On the side of a robot's wrist two toothed belts run between a pair of axes 200 mm apart, and this part closes them in against dust and fingers. The wrist offers a flat rim that follows both axes at a radius of 81 mm, with fourteen M6 threads 73.5 mm from the axes and from the line between them (four on each side, 28 and 84 mm either way from the middle, and three round each end, one in line with the axes and one 52° to either side), and a 1.2 mm squeezed gasket; pulleys reach 41 mm from each axis, a tension roller 51 mm from the line between, and all of it stands 35 mm above the rim. Fitters want to look at the belts without taking the part off, the wrist may brush against things, and 400 a year are required.

A lid that may be knocked should be a stiff shell, and 400 a year don't justify a die, so it is sand cast in A356 and milled only at its rim, screw seats and inspection port. Sides drafted by 3° let the pattern leave the sand.

Outside it is 44 mm high with a 7 mm top, so there is 37 mm of room inside. With the gasket that leaves about 3 mm over the pulleys. The cavity's radius is 59 mm at the rim, which clears the roller's 51.

The screws sit in 19 mm pockets sunk to 10 mm above the rim. Short screws then do, and no head stands out. At a pocket's floor more than 5 mm of metal remains between it and the cavity.

The upper edge is rounded to 27 mm so that it slides off what it touches. An M16 × 1.5 plug in the top is the window for checking the belts.

The part in CadQuery (millimetres):

```python
"""Wrist cover. The origin lies midway between the two belt axes, on the face that meets the gasket; x runs along the line between them and z away from the wrist."""

import math
import cadquery as cq

STOCK = 4  # machining stock on castings
CROSS_X = -200  # from one belt axis to the other, along x
COVER_R = 81
COVER_H = 44
COVER_SEAT = 10
COVER_WALL = 7
COVER_DRAFT = 3


def polar(r, angle, across=0):
    c, s = math.cos(math.radians(angle)), math.sin(math.radians(angle))
    return r * c - across * s, r * s + across * c


COVER_BOLTS = [(x, side * 73.5) for x in (-84, -28, 28, 84) for side in (-1, 1)] + [(end * (u - CROSS_X / 2), v) for end in (-1, 1) for u, v in (polar(73.5, a) for a in (-52, 0, 52))]


def stadium(r):
    """The length and width of a slot that follows both belt axes at radius r."""
    return 2 * r - CROSS_X, 2 * r


def wrist_cover_casting():
    cover = (
        cq.Workplane("XY", origin=(0, 0, -STOCK))
        .slot2D(*stadium(COVER_R))
        .extrude(COVER_H + STOCK, taper=COVER_DRAFT)
        .faces(">Z").edges().fillet(27)
    )
    room = (
        cq.Workplane("XY", origin=(0, 0, -STOCK))
        .slot2D(*stadium(59))
        .extrude(COVER_H + STOCK - COVER_WALL, taper=COVER_DRAFT)
        .faces(">Z").edges().fillet(10)
    )
    return cover.cut(room)


# the milled gasket face
cover = wrist_cover_casting().cut(
    cq.Workplane("XY").slot2D(*stadium(COVER_R + 12)).extrude(-(STOCK + 3))
)

# bolt holes, spotfaced down to the seat
cover = (
    cover.copyWorkplane(cq.Workplane("XY", origin=(0, 0, COVER_H)))
    .pushPoints(COVER_BOLTS)
    .cboreHole(6.6, 19, COVER_H - COVER_SEAT)
)

# the belts run dry, and are checked through this plug: M16 x 1.5, for a DIN 906 plug
cover = (
    cover.copyWorkplane(cq.Workplane("XY", origin=(50, 0, COVER_H)))
    .pushPoints([(0, 0)])
    .cboreHole(16, 24, 0.5)
)

result = cover
```
